Needed: 600 pipes a year to carry LPG from a gas tap to the burner of a stir-fry machine, inside its cabinet.

Datum: the mouth of the tap's outlet.
- Both ends enter compression fittings for 10 mm tube, with sockets 7 mm deep. Both mouths look straight down.
- The burner's mouth lies 495 mm behind the tap's and 87 mm above it, in the same upright plane.
- Each fitting's nut reaches 7 mm below its mouth, is 15 mm long and must slide back on the pipe.
- A tray fills the space between; its underside is 16 mm above the tap's mouth.
- A fixed shelf lies 74 mm below the tap's mouth and reaches 20 mm behind it. The pipe must drop out of its sockets above that shelf.
- Flow is 1.05 kg an hour at 28 mbar, at about 2 kg/m³.

Since both fittings look down, the pipe is a U in one plane: down from the tap, back under the tray, up to the burner. Two bends are enough, and they need no twist between them.

Soft copper, 10 x 1, bends cold and lets an olive bite. Its 8 mm bore has 50 mm², so the gas moves at 1.05 / 3600 / 2 / 0.00005 = 2.9 m/s, slow enough for 28 mbar.

The level run lies 50 mm below the tap's mouth. Its lower side is then 19 mm above the shelf, and the pipe can drop the 7 mm that frees it from the sockets. With a bend radius of 20 mm, twice the tube's diameter, 23 mm of straight pipe remain below the nut at the tap, room for it to slide back. The legs are 57 and 144 mm from the run's centre line, sockets included.

The model, in build123d:

```python
"""Burner pipe. The origin lies on the level run's centre line, 50 mm straight below the tap's mouth; y points to the rear and z up."""

from build123d import *

SHEET = 1
FASCIA_Y = -440
CONTROL_Z = 691
GAS_PIPE_D, GAS_PIPE_WALL, GAS_PIPE_BEND, GAS_PIPE_Z = 10, 1, 20, 615  # copper tube 10 x 1
UNION_SOCKET = 7
TAP_PORT_BACK = 18
TAP_PORT_DROP = 26
RISER_LOW = 752
JET_Y = 74
CUT = Mode.SUBTRACT
TAP_PORT_Y = FASCIA_Y + SHEET + TAP_PORT_BACK
TAP_PIPE_TOP = CONTROL_Z - TAP_PORT_DROP + UNION_SOCKET
BURNER_PIPE = (JET_Y - TAP_PORT_Y, RISER_LOW + UNION_SOCKET - GAS_PIPE_Z)


def gas_pipe(run, rise):
    start = (0, 0, TAP_PIPE_TOP - GAS_PIPE_Z)
    with BuildPart() as pipe:
        with BuildLine():
            FilletPolyline(start, (0, 0, 0), (0, run, 0), (0, run, rise), radius=GAS_PIPE_BEND)
        with BuildSketch(Plane(origin=start)):
            Circle(GAS_PIPE_D / 2)
            Circle(GAS_PIPE_D / 2 - GAS_PIPE_WALL, mode=CUT)
        sweep()
    return pipe.part


result = gas_pipe(*BURNER_PIPE)
```
